The gear housing of a 15 mm wide servo needs a cover that also mounts the whole actuator: four 4.5 mm bushes on 42.4 x 7.5 mm, each open to the end by a 3 mm slot. Heights count from the seam, where the case below is 35.05 x 14.65 mm; x counts from its middle, and the bushes are centred on it.

From the case rise six guides, 4 mm tall and 28.06 x 12.81 over their outer faces, four 1.6 mm screws at x ±15.8, y ±5.6, reaching 3.4, and three 1.49 mm gear pins at x -10.55, -4.25 and 2.2, reaching 8.65, 8.5 and 7.7. Their gears end at 6.0, 5.8 and 4.4. The third gear's wheel, 9.96 mm across, turns on the middle pin from 4.8 to 5.8. The output shaft, 6 mm, comes out at x 10 in a 10 mm ball bearing from 6.85 to 9.35, which brings up to 145 N at stall; a horn turns above 11.1. A label, 6.8 x 11.8 mm and 0.1 mm thick, is glued on top at x -6.3. We need 20,000 a year, closed to 1 mm wire.

At 20,000 a year, a moulding in PA6-GF30 gives flanges, bearing seat and pin seats in one shot. The 145 N of the bearing is only 145 / (10 x 2.5) = 5.8 MPa on its seat. That seat is 0.15 mm deeper than the bearing needs, so tightening the case screws doesn't preload it.

The cover must lift off without the pins, so their seats are 1.52 mm wide, 0.03 mm more than the pins. The mould must be a precision mould, which holds such a seat to 0.02 mm either way: that leaves each pin free by 0.01 to 0.05 mm. Seats 1.5 mm wide would be free by only 0.01 mm, and some would grip their pins by 0.01 mm. The pin next to the output bears the most and has a round seat. The other two seats are 1.52 x 1.72 mm, long along the row, so that a difference in shrinkage between the mouldings doesn't jam them.

The top is raised only over the pins and the bearing, and cored out inside, with ribs that tie the pin bosses to the walls. Flanges are 2.5 mm thick, with blended roots above. Screws form their threads in 1.3 mm pilots. The shaft's hole is 6.4 mm, which leaves 0.2 mm all round.

The part in build123d (millimetres):

```python
"""Top cover. Here z counts from the underside of the servo's case: the seam, from which the brief counts, is at z = 22.6 (HIGH_SEAM)."""

import math
from build123d import *

LENGTH, WIDTH, HEIGHT, CORNER_R = 35.4, 15, 32, 1.5
DRAFT, EDGE_R = 0.5, 0.2
LOW_SEAM, HIGH_SEAM, SHOULDER = 2.3, 22.6, 30
WALL, FLOOR = 0.9, 1
FLANGE_SPAN, FLANGE_T, FLANGE_BLEND = 48.3, 2.5, 0.4
MOUNT_X, MOUNT_Y, MOUNT_D, MOUNT_SLOT = 42.4, 7.5, 4.5, 3
STEP_IN, STEP_H = 0.6, 0.5
OUTPUT_X = 10
CROWN_START, CROWN_END_R, BUMP_R, CROWN_BLEND, CROWN_FOOT_R = -10.5, 7.2, 3.9, 0.8, 0.3
BOSS_FOOT_D, BOSS_TOP_D, BOSS_H, BOSS_BLEND = 12, 10.9, 1.2, 0.45
LABEL_X = -6.3
LABEL_L = 7
LABEL_W = 12
LABEL_RECESS = 0.2
SCREW_X, SCREW_Y, POST_R = 15.8, 5.6, 1.75
SCREW_PILOT_D = 1.3
SCREW_PILOT_DEPTH = 5.5
CEILING, CROWN_CEILING, THRUST_D, WIDE_THRUST_D = 29.2, 30.9, 3.3, 4.6
SHAFT_HOLE_D = 6.4
PINION_TEETH = 10
SHIFT = 0.4
FINE, COARSE = 0.3, 0.4  # the first meshes would be 0.2 to 0.25, but the finest hob is 0.3
MESHES = [(FINE, 29), (FINE, 32), (FINE, 32), (FINE, 33), (COARSE, 29)]
CENTRES = [module * (PINION_TEETH + teeth) / 2 for module, teeth in MESHES]
TIP_ROOM = 0.15
NEAR_PIN_X = OUTPUT_X - CENTRES[4]
MIDDLE_PIN_X = NEAR_PIN_X - CENTRES[3]
FAR_PIN_X = MIDDLE_PIN_X - CENTRES[2]
GEAR_BORE = 1.5
PIN_PLAY = 0.01
SEAT_PLAY = 0.03  # of the pins in the cover's seats, which a precision mould holds to 0.02 either way
PIN_SLOT = 0.2  # the cover's seats of the far and middle pins are this much longer than wide, for the two mouldings' shrinkage
PIN_D = GEAR_BORE - PIN_PLAY  # DIN 5402 needle rollers of the lowest gauge
END_PLAY, TOP_PLAY = 0.05, 0.15  # under and over each gear; floated to either end, it still clears its neighbours' teeth
SHORT_PIN_L, LONG_PIN_L, PIN_ROOM = 9.8, 11.8, 0.15
FAR_PIN_Z, MIDDLE_PIN_Z, NEAR_PIN_Z = 21.45, 19.3, 18.5  # each pin stands 2.4 or more deep at both ends
FIRST_Z = 22
FIRST_L = 3
SPIGOT = (2.3, 0.3)  # on the first pinion, across and high: it carries the third gear clear of the second wheel
SECOND_Z = 23.9
SECOND_L = 4.7
THIRD_Z, THIRD_L = FIRST_Z + FIRST_L + SPIGOT[1] + END_PLAY, 3.05
FOURTH_Z = 22.1
FOURTH_L = 4.9
LEAD_IN = 0.3
FINE_LEAD_IN = 0.1
BEARING = (6, 10, 2.5)
UPPER_BEARING_Z = 29.45
RING_T = 0.55
RING_RELIEF = 0.25
SHAFT_FLOAT = 0.15
RIB_T = 0.8
STOUT_RIB_T = 1.2
SLOPE = math.tan(math.radians(DRAFT))
SCREWS = [(sx * SCREW_X, sy * SCREW_Y) for sx in (-1, 1) for sy in (-1, 1)]


def level(z):
    return Plane.XY.offset(z)


def extrude_drafted(amount, taper=DRAFT, mode=Mode.ADD):
    """Extrudes the pending sketch along z, with sides that lean in as they leave it."""
    prisms = extrude(amount=amount, mode=Mode.PRIVATE)
    box = prisms.bounding_box()
    neutral = Plane((0, 0, box.min.Z if amount > 0 else box.max.Z), z_dir=(0, 0, amount))
    add([prism.draft([f for f in prism.faces() if abs(f.normal_at().Z) < 0.5], neutral, taper) for prism in prisms.solids()], mode=mode)


def top_edges(shape):
    return shape.faces().sort_by(Axis.Z)[-1].edges()


def half_size(z, inset=0):
    """Half the length and half the width of the drafted case at height z."""
    lean = abs(z - LOW_SEAM) * SLOPE + inset
    return LENGTH / 2 - lean, WIDTH / 2 - lean


def case_outline(z, inset=0):
    x, y = half_size(z, inset)
    with BuildSketch(mode=Mode.PRIVATE) as outline:
        RectangleRounded(2 * x, 2 * y, CORNER_R - (WIDTH / 2 - y))
    return outline.sketch


def room_outline(z, play=0):
    """The inside of the case at height z, between its four corner posts."""
    x, y = half_size(z, WALL + play)
    reach = POST_R + play
    with BuildSketch(mode=Mode.PRIVATE) as room:
        Rectangle(2 * x, 2 * y)
        with GridLocations(2 * (SCREW_X + reach), 2 * (SCREW_Y + reach), 2, 2):
            RectangleRounded(4 * reach, 4 * reach, reach, mode=Mode.SUBTRACT)
    return room.sketch


def tip_radius(module, teeth, shift):
    return module * (teeth / 2 + 1 + shift)


def wheel_room(mesh):
    """The radius that the wheel of a mesh needs to turn freely."""
    return tip_radius(*MESHES[mesh], -SHIFT) + TIP_ROOM


def turned(*corners):
    """A body of revolution about z through (radius, z) corners."""
    with BuildPart(mode=Mode.PRIVATE) as body:
        with BuildSketch(Plane.XZ):
            Polygon(*corners, align=None)
        revolve(axis=Axis.Z)
    return body.part


def seat(diameter, mouth, bottom, lead=FINE_LEAD_IN):
    """The room of a straight seat with a lead-in at its mouth."""
    way = math.copysign(lead, bottom - mouth)
    return turned((0, mouth), (diameter / 2 + lead, mouth), (diameter / 2, mouth + way), (diameter / 2, bottom), (0, bottom))


def slotted_seat(width, length, mouth, top):
    """The room of a seat that is open below and oblong along x, with a lead-in at its mouth."""
    with BuildPart(mode=Mode.PRIVATE) as room:
        with BuildSketch(level(mouth)):
            SlotOverall(length, width)
        extrude(amount=top - mouth)
        with BuildSketch(level(mouth)):
            SlotOverall(length + 2 * LEAD_IN, width + 2 * LEAD_IN)
        extrude_drafted(LEAD_IN, taper=45)
    return room.part


def tier(outline, foot, top):
    """A drafted step of the top cover, with its upper edge rounded."""
    with BuildPart(mode=Mode.PRIVATE) as step:
        with BuildSketch(level(foot)):
            add(outline)
        extrude_drafted(top - foot)
        fillet(top_edges(step), EDGE_R)
    return step.part


def foot_blend(step, z, radius, limit):
    """The hollow blend where a step rises from level z; it runs out at the edge of the outline limit."""
    with BuildPart(mode=Mode.PRIVATE) as blend:
        add(step)
        with BuildSketch(level(z)):
            Rectangle(FLANGE_SPAN, FLANGE_SPAN)
        extrude(amount=-EDGE_R / 2)
        fillet(blend.faces().filter_by(Plane.XY).filter_by_position(Axis.Z, z - 0.01, z + 0.01)[0].inner_wires()[0].edges(), radius)
        with BuildSketch(level(z - EDGE_R / 2)):
            add(limit)
        extrude_drafted(2 * radius, mode=Mode.INTERSECT)
    return blend.part


def crown_outline(half_width):
    """The raised top: a round end about the output, and a bump over the far gear pin."""
    with BuildSketch(mode=Mode.PRIVATE) as crown:
        with Locations((CROWN_START, 0)):
            Rectangle(OUTPUT_X - CROWN_START, 2 * half_width, align=(Align.MIN, Align.CENTER))
        with Locations((OUTPUT_X, 0)):
            Circle(CROWN_END_R)
        with Locations((FAR_PIN_X, 0)):
            Circle(BUMP_R)
        fillet([v for v in crown.vertices() if abs(v.Y) > 1], CROWN_BLEND)
    return crown.sketch


bore, outside, width = BEARING
bearing_top, boss_top, flange_top = UPPER_BEARING_Z + width + SHAFT_FLOAT, HEIGHT + BOSS_H, HIGH_SEAM + FLANGE_T
crown_half = half_size(SHOULDER - EDGE_R, STEP_IN)[1]
with BuildPart() as cover:
    # Mounting flanges with four open holes
    with BuildSketch(level(HIGH_SEAM)):
        RectangleRounded(FLANGE_SPAN, 2 * half_size(HIGH_SEAM)[1], CORNER_R)
        with GridLocations(MOUNT_X, MOUNT_Y, 2, 2):
            Circle(MOUNT_D / 2, mode=Mode.SUBTRACT)
        with GridLocations(FLANGE_SPAN, MOUNT_Y, 2, 2):
            Rectangle(FLANGE_SPAN - MOUNT_X, MOUNT_SLOT, mode=Mode.SUBTRACT)
        fillet([v for v in vertices() if abs(abs(abs(v.Y) - MOUNT_Y / 2) - MOUNT_SLOT / 2) < 0.01], 1.5 * EDGE_R)
    extrude_drafted(FLANGE_T)
    fillet(top_edges(cover), EDGE_R)
    # Gear housing, step and raised top
    housing, crown = tier(case_outline(HIGH_SEAM), HIGH_SEAM, SHOULDER), tier(crown_outline(crown_half), SHOULDER - EDGE_R, HEIGHT)
    add(housing)
    add(tier(case_outline(SHOULDER - EDGE_R, STEP_IN), SHOULDER - EDGE_R, SHOULDER + STEP_H))
    add(crown)
    # Blends at the roots of the flanges, and round the foot of the raised top
    with BuildSketch(mode=Mode.PRIVATE) as roots:
        x, y = half_size(flange_top)
        Rectangle(2 * (x + WALL), 2 * (y - EDGE_R))
    add(foot_blend(housing, flange_top, FLANGE_BLEND, roots.sketch))
    add(foot_blend(crown, SHOULDER + STEP_H, CROWN_FOOT_R, case_outline(SHOULDER + STEP_H, STEP_IN + EDGE_R + END_PLAY)))
    # Output boss
    with BuildSketch(Plane.XZ.shift_origin((OUTPUT_X, 0, 0))) as boss:
        rim = BOSS_FOOT_D / 2 + BOSS_BLEND
        Polygon((0, HEIGHT - WALL), (rim, HEIGHT - WALL), (rim, HEIGHT), (BOSS_FOOT_D / 2, HEIGHT), (BOSS_TOP_D / 2, boss_top), (0, boss_top), align=None)
        fillet([v for v in boss.vertices() if 0 < v.X < rim - 0.01], BOSS_BLEND)
    revolve(axis=Axis((OUTPUT_X, 0, 0), (0, 0, 1)))
    with BuildSketch(level(HEIGHT)):
        with Locations((LABEL_X, 0)):
            RectangleRounded(LABEL_L, LABEL_W, EDGE_R)
    extrude_drafted(-LABEL_RECESS, mode=Mode.SUBTRACT)
    # Gear room, and the pocket that cores out the raised top
    with BuildSketch(level(HIGH_SEAM)):
        add(room_outline(HIGH_SEAM))
    extrude_drafted(CEILING - HIGH_SEAM, mode=Mode.SUBTRACT)
    with BuildSketch(level(CEILING)) as pocket:
        with Locations((CROWN_START + WALL, 0)):
            Rectangle(OUTPUT_X - bore / 2 - WALL - CROWN_START - WALL, 2 * (crown_half - WALL), align=(Align.MIN, Align.CENTER))
        with Locations((FAR_PIN_X, 0)):
            Circle(BUMP_R - WALL)
        with Locations((OUTPUT_X, 0)):
            Circle(outside / 2 + FLOOR, mode=Mode.SUBTRACT)
        fillet([v for v in pocket.vertices() if abs(v.Y) > 1], 2 * EDGE_R)
    extrude_drafted(CROWN_CEILING - CEILING, mode=Mode.SUBTRACT)
    # Ribs tie the bosses of the pins to each other and to the walls
    with BuildSketch(level(CROWN_CEILING)):
        with Locations((FAR_PIN_X, 0)):
            Rectangle(NEAR_PIN_X - FAR_PIN_X, RIB_T, align=(Align.MIN, Align.CENTER))
            Rectangle(RIB_T, 2 * BUMP_R - WALL)
        with Locations((MIDDLE_PIN_X, 0)):
            Rectangle(RIB_T, 2 * crown_half - WALL)
    extrude_drafted(CEILING - CROWN_CEILING)
    with BuildSketch(level(CROWN_CEILING)):
        with Locations((NEAR_PIN_X, 0)):
            Rectangle(STOUT_RIB_T, 2 * crown_half - EDGE_R)
    extrude_drafted(FOURTH_Z + FOURTH_L + TOP_PLAY + LEAD_IN - CROWN_CEILING)
    # Thrust bosses and blind seats of the three pins; the third wheel passes the near one
    for x, face, across, pin_top in ((FAR_PIN_X, SECOND_Z + SECOND_L + TOP_PLAY, THRUST_D, FAR_PIN_Z + SHORT_PIN_L),
                                     (MIDDLE_PIN_X, THIRD_Z + THIRD_L + TOP_PLAY, THRUST_D, MIDDLE_PIN_Z + LONG_PIN_L),
                                     (NEAR_PIN_X, FOURTH_Z + FOURTH_L + TOP_PLAY, WIDE_THRUST_D, NEAR_PIN_Z + LONG_PIN_L)):
        with BuildSketch(level(CROWN_CEILING)):
            with Locations((x, 0)):
                Circle(across / 2)
            if x == NEAR_PIN_X:
                with Locations((MIDDLE_PIN_X, 0)):
                    Circle(wheel_room(2) - (CROWN_CEILING - face) * SLOPE, mode=Mode.SUBTRACT)
        extrude_drafted(face - CROWN_CEILING)
        # The near pin bears the most, and its seat is round; the other two are held across their row, against the teeth's drive
        bed, end = PIN_D + SEAT_PLAY, pin_top + PIN_ROOM
        with Locations((x, 0)):
            add(seat(bed, face, end, LEAD_IN) if x == NEAR_PIN_X else slotted_seat(bed, bed + PIN_SLOT, face, end), mode=Mode.SUBTRACT)
    # Seat of the upper bearing; its shoulder can touch the outer ring only
    with Locations((OUTPUT_X, 0)):
        add(seat(outside, CEILING, bearing_top, LEAD_IN), mode=Mode.SUBTRACT)
        add(turned((0, bearing_top), (outside / 2 - RING_T, bearing_top), (outside / 2 - RING_T - RING_RELIEF, bearing_top + RING_RELIEF),
                   (SHAFT_HOLE_D / 2, bearing_top + RING_RELIEF), (SHAFT_HOLE_D / 2 - BOSS_H * SLOPE, boss_top), (0, boss_top)), mode=Mode.SUBTRACT)
    # Pilot holes of the case screws
    with Locations(*SCREWS):
        add(seat(SCREW_PILOT_D, HIGH_SEAM, HIGH_SEAM + SCREW_PILOT_DEPTH, EDGE_R), mode=Mode.SUBTRACT)

result = cover.part
```
